A locking mains connector is freed by drawing two side tabs back 3 mm. Design the single piece that links them to the lock plate.

Datum: connector's front face x = 0, on its axis, z up.

- Lock plate: top 5.6 x 1 mm, held at x = 3.1, z = 4.8. It leans 18° forward at rest and 2° when drawn back.
- Front stop: wall at x = 1.2.
- Guide: rails 8.2 mm apart, floor z = 5.1 at x = 7.9 to 19.5 and 2.9 or lower elsewhere, ceiling 6.5.
- Between the tabs stands the connector's nose, its sides at y ±11.6 as far back as x = 25.6.
- A body rib at x = 25.6 to 27 passes only 8.4 mm at the middle; its posts reach y ±10.6.
- Behind it, a shelf at z = 2.9, y ±8.2.
- Body sides at y ±13.5, with windows x = 21.2 to 32.8, z ±3.2. Their rear ends stop the tabs, and the opening behind the tabs must stay covered.
- Spring: 2.2 mm bore, axis z = 4.5, pushing forward at x = 29.7 with 4.5 to 8.3 N.

At most 0.3 mm of stroke may be lost to bending. Tabs within y ±17. V0, 200,000 a year.

Stroke is what this piece must not waste. The cross bar joins both tabs behind the body's rib and takes the spring at its middle. At 2.2 x 3.4 mm in PA6-GF30 V0 it bends by about 0.2 mm under 8.3 N, with the fingers 14.5 mm out on each side. Unfilled moist nylon, some five times softer, would lose about 1 mm.

A tongue, 8 mm wide and 1.2 mm thick, runs forward between the rails. Its head carries the plate's slot, which is 1.2 mm long at the waist and flares about 20° up and down, so the plate can lean without jamming. The head's front face is the rest stop.

The tabs are 6 mm high and stand about 2 mm out of the body, with seven teeth for the fingertips. Behind each tab a thin shutter covers the rest of the window from inside. A square pip, 1.4 mm wide and 3 mm long, holds the spring during assembly.

The mould steps its parting line and needs no side cores.

CAD program (CadQuery, mm):

```python
"""Release slider."""

import math
import cadquery as cq

DRAFT = 0.5
PLAY = 0.1
NOSE_WALL = 1.2
FRAME_H = 6.4
COVER_T = 2.9
RIDGE_H = 5.1
SHELF_W = 16.4
PIVOT_X, PIVOT_Z, SEAT_L = 6.4, -5.3, 1.2
PLATE_W = 5.6
STROKE, TAB_X, TAB_END, TAB_LOW, TAB_HIGH, TAB_H, TAB_CREST, TEETH = 3, 21.5, 29.8, 13.4, 15.6, 6, 1.8, 7
TONGUE_W, TONGUE_Z, HEAD_Z, HEAD_END, FORK_X, FORK_Z = 8, RIDGE_H + PLAY, 4.4, 4.7, 3.1, 4.8
BAR_X, BAR_END, BAR_Z, ARM_Y, ARM_T, TAB_Y, PIP_L, PIP_W = 27.5, TAB_END - PLAY, COVER_T + PLAY, 10.25, 1.1, 11.75, 3, 1.4
SPRING_Z = 4.5
TILT = math.degrees(math.atan((PIVOT_X - FORK_X) / (FORK_Z - PIVOT_Z)))


def block(x0, x1, w, z0, z1):
    return cq.Workplane("XY", origin=((x0 + x1) / 2, 0, z0)).box(x1 - x0, w, z1 - z0, centered=(True, True, False))


def rocker_slot(x, z, w, to):
    """Half of a slot that flares from its waist, so that the lock plate rocks in it."""
    mouth = SEAT_L / 2 + abs(to - z) * math.tan(math.radians(TILT + 2))
    return (
        cq.Workplane("XZ")
        .polyline([(x + SEAT_L / 2, z), (x + mouth, to), (x - mouth, to), (x - SEAT_L / 2, z)])
        .close()
        .extrude((w + 3 * PLAY) / 2, both=True)
    )


arm, run, rise = ARM_Y + ARM_T, (TAB_END - TAB_CREST - TAB_X) / TEETH, (TAB_HIGH - TAB_LOW) / TEETH
teeth = [(TAB_X + (k + along) * run, TAB_LOW + (k + lift) * rise) for k in range(TEETH) for along, lift in ((0, 0), (0.4, 1.1))]

# serrated tab, with a shutter behind it
outline = [
    (TAB_X, TAB_Y), (BAR_X - 1, TAB_Y), (BAR_X, ARM_Y), (TAB_END + STROKE, ARM_Y - 1), (TAB_END + STROKE, arm - 1),
    (TAB_END, arm), (TAB_END, TAB_HIGH - rise), (TAB_END - TAB_CREST, TAB_HIGH), *reversed(teeth),
]
top = cq.Wire.makePolygon([cq.Vector(x, y, TAB_H / 2) for x, y in outline], close=True)
bottom = top.offset2D(-TAB_H * math.tan(math.radians(DRAFT)), "intersection")[0].moved(cq.Location((0, 0, -TAB_H)))
slider = cq.Workplane(obj=cq.Solid.makeLoft([top, bottom], True))

# cored out
core_l, core_w, core_h = TAB_END - 1 - BAR_X, 1.3, BAR_Z - 2 + TAB_H / 2
flare = 2 * core_h * math.tan(math.radians(DRAFT))
core = (
    cq.Workplane("XY", origin=(BAR_X + core_l / 2, arm + 1, BAR_Z - 2))
    .rect(core_l, core_w)
    .workplane(offset=-core_h)
    .rect(core_l + flare, core_w + flare)
    .loft(ruled=True)
)
slider = slider.cut(core)

# cross bar with a gusset
bar = (
    cq.Workplane("YZ", origin=(BAR_X, 0, 0))
    .polyline([
        (0, BAR_Z), (SHELF_W / 2 + 2 * PLAY, BAR_Z), (ARM_Y + PLAY, BAR_Z - 2), (ARM_Y + PLAY, TAB_H / 2), (arm, TAB_H / 2),
        (arm, TAB_H / 2 + 3 * PLAY), (ARM_Y - 1.5, FRAME_H), (0, FRAME_H),
    ])
    .close()
    .extrude(BAR_END - BAR_X)
)
slider = slider.union(bar).mirror("XZ", union=True)

# tongue, and its head with the lock plate's slot
slider = slider.union(block(HEAD_END, BAR_X, TONGUE_W, TONGUE_Z, FRAME_H))
slider = slider.union(block(NOSE_WALL, HEAD_END, TONGUE_W, HEAD_Z, FRAME_H))
for z in (HEAD_Z, FRAME_H):
    slider = slider.cut(rocker_slot(FORK_X, FORK_Z, PLATE_W, z))

# the spring's pip
slider = slider.union(block(BAR_END, BAR_END + PIP_L, PIP_W, SPRING_Z - PIP_W / 2, SPRING_Z + PIP_W / 2))

result = slider
```
